A hinge pin for a robot's plastic track, pushed in from the outer edge. It must stay put in use, yet come out with a hand punch from the other side.

From the outer edge, y = 0, one link's holes are 1.8 mm at the mouth, 1.4 mm to y = 3.5, 1.25 mm from y = 4 to 17.5, then 1.3 mm to the far edge at y = 38. The next link turns on the pin in three knuckles with 1.4 mm holes, at y = 8.75 to 10.95, 17.55 to 19.75 and 24.55 to 26.75. Sprocket teeth press on the outer link's barrel at y = 0.5 to 2.5, where it has no backing and shouldn't be stretched.

Pull reaches 35 N. Floors are dry but get mopped. Nothing on the pin may stand out more than 2 mm. Quantity: 366,000 a year.

In effect this is a small nail, and 366,000 a year suits nail-making: 1.2 mm stainless 304 wire, headed in one blow, pointed and knurled. Stainless stands the damp left by a mop.

The head is 2 mm across and 0.4 mm high, larger than the 1.8 mm mouth, so it stops the pin at the edge. At 37 mm the pin ends 1 mm inside the far edge, where the hole guides a punch. A 1 mm point, 0.7 mm at its tip, finds each knuckle in turn.

The knurl lies from 4 to 8 mm under the head. Its effective 1.27 mm stretches the 1.25 mm hole by 1.6%. It passes the first 3.5 mm freely and leaves the barrel under the teeth unstressed. The plain shank turns in the next link.

Three knuckles give six shear faces: 35 / (6 x 1.13) = 5 MPa.

The part in build123d (millimetres):

```python
"""Track pin. It slides in freely until its knurl meets the outer knuckle; the next link turns on its shank.

z = 0 is the head's underside, which lies on the link's outer edge; the shank runs toward -z, so the brief's y is -z here."""

from build123d import *

PIN_D, PIN_L = 1.2, 37
PIN_HEAD_D, PIN_HEAD_H = 2, 0.4
PIN_POINT_D, PIN_POINT_L = 0.7, 1  # finds the next knuckle's hole
PIN_KNURL = (4, 8)  # from the head: it grips where the shoe backs the knuckle, clear of the stub that the teeth push on
PIN_KNURL_D = 1.27  # rolled up from the wire to 1.35 over its crests, which stretch the knuckle 1.6%; drawn plain at the size that does the same
DOWN = (Align.CENTER, Align.CENTER, Align.MAX)


def section(points):
    """A half section in the XZ plane, from corners (r, z) or (r, z, radius)."""
    with BuildSketch() as sketch:
        Polygon(*[p[:2] for p in points], align=None)
        for p in points:
            if len(p) == 3:
                fillet(sketch.vertices().sort_by_distance((p[0], p[1], 0))[0], p[2])
    return Plane.XZ * sketch.face()


PIN_PROFILE = [(0, PIN_HEAD_H), (PIN_HEAD_D / 2 - 0.15, PIN_HEAD_H), (PIN_HEAD_D / 2, PIN_HEAD_H - 0.15), (PIN_HEAD_D / 2, 0),
               (PIN_D / 2, 0), (PIN_D / 2, -PIN_L + PIN_POINT_L), (PIN_POINT_D / 2, -PIN_L), (0, -PIN_L)]

with BuildPart() as pin:
    revolve(section(PIN_PROFILE), Axis.Z)
    with Locations((0, 0, -PIN_KNURL[0])):
        Cylinder(PIN_KNURL_D / 2, PIN_KNURL[1] - PIN_KNURL[0], align=DOWN)

result = pin.part
```
